- Drives one track sprocket of a tracked wheelchair. 600 a year.
- Datum: the sprocket's mid-plane, outboard positive.
- Runs in two 20 mm bearings centred at ±40 mm.
- Keyed hubs, bore 20.02 mm, for 6 × 6 mm keys: sprocket from −28 to 28; guide discs, in plastic, from 58 to 86 and from −86 to −58.
- A shaft collar with a set screw sits at −100 to −86.
- The gearbox's hollow output, same bore and key, takes the shaft from −162 to −234. It hangs on the shaft and is held by an M10 bolt through its end wall.
- Another M10 bolt with a washer retains the outer disc at 86.
- Torque: 65 N m climbing, 130 N m for 10 s. The gearbox adds 440 N sideways at −165 and 85 N of weight at −209.
- Splashed with mud and water.

One shaft carries sprocket, discs and gearbox, so nothing has to be aligned. It is 320 mm long, turned to 19.98 mm throughout, and every hub slides on from an end.

Four keyseats, 3.5 mm deep, lie in one line and are milled in a single clamping. The sprocket's key is 50 mm long and bears 118 MPa at 130 N m. The gearbox gets 70 mm, and the discs, which only guide, 22 mm each.

The weakest section is the inner disc's keyseat. Taken as a 16.5 mm bar, it sees about 290 MPa in bending and torsion at the peak, and about 150 MPa at 65 N m. That calls for C45, and the peak still needs a test.

Both ends are tapped M10, 28 mm deep. The outer end finishes flush with the disc, so the washer seats on steel instead of only squeezing plastic. The shaft is zinc plated.

The model, in build123d:

```python
"""Drive shaft. Runs in the two pillow blocks only, and carries the gearmotor on its inner end. The outer bolt's washer seats on it, not on the plastic disc."""

from math import radians, tan
from build123d import *

PITCH = {5: 0.8, 6: 1, 8: 1.25, 10: 1.5}
AXLE_TAP = 28
SHAFT_D = 19.98
SHAFT_ENDS = (-234, 86)
KEY = 6
KEY_DEPTH = 3.5
KEYSEATS = [(-197, 70), (-71, 22), (0, 50), (71, 22)]  # middle, length: gearbox, disc, sprocket, disc


def outline(corners, radii=0):
    """A polygon with one corner radius, or one for each corner."""
    radii = radii if isinstance(radii, (list, tuple)) else [radii] * len(corners)
    with BuildSketch() as shape:
        turning = sum(a[0] * b[1] - a[1] * b[0] for a, b in zip(corners, corners[1:] + corners[:1]))
        Polygon(*(corners if turning > 0 else corners[::-1]), align=None)
        for corner, radius in zip(corners, radii):
            if radius:
                fillet(shape.vertices().sort_by_distance((*corner, 0))[0], radius)
    return shape.sketch


def turned(profile, radii=0):
    """A solid of revolution about z from its (r, z) corners."""
    with BuildPart() as part:
        revolve(Plane.XZ * outline(profile, radii), Axis.Z)
    return part.part


def tapped_bar(d, start, end, thread, depths):
    """Round bar along z with chamfered ends and a tapped hole in each end that has a depth."""
    with BuildPart() as bar:
        with Locations((0, 0, start)):
            Cylinder(d / 2, end - start, align=(Align.CENTER, Align.CENTER, Align.MIN))
        chamfer(bar.edges().filter_by(GeomType.CIRCLE), 1)
        core = (thread - PITCH[thread]) / 2
        for z, way, depth in zip((start, end), (1, -1), depths):
            if depth:
                drilled = depth + 6
                hole = [(0, 0), (thread / 2, 0), (thread / 2, depth), (core, depth), (core, drilled), (0, drilled + core * tan(radians(31)))]
                add(turned([(r, z + way * k) for r, k in hole]), mode=Mode.SUBTRACT)
    return bar.part


def keyseat(middle, length):
    """Cuts the seat of a round-ended key on +x, in the shaft being built."""
    with BuildSketch(Plane.YZ.offset(10 - KEY_DEPTH)) as seat:
        with Locations((0, middle)):
            SlotOverall(length, KEY, rotation=90)
    extrude(seat.sketch, KEY, mode=Mode.SUBTRACT)


with BuildPart() as shaft:
    add(tapped_bar(SHAFT_D, *SHAFT_ENDS, 10, (AXLE_TAP, AXLE_TAP)))
    for seat in KEYSEATS:
        keyseat(*seat)

result = shaft.part
```
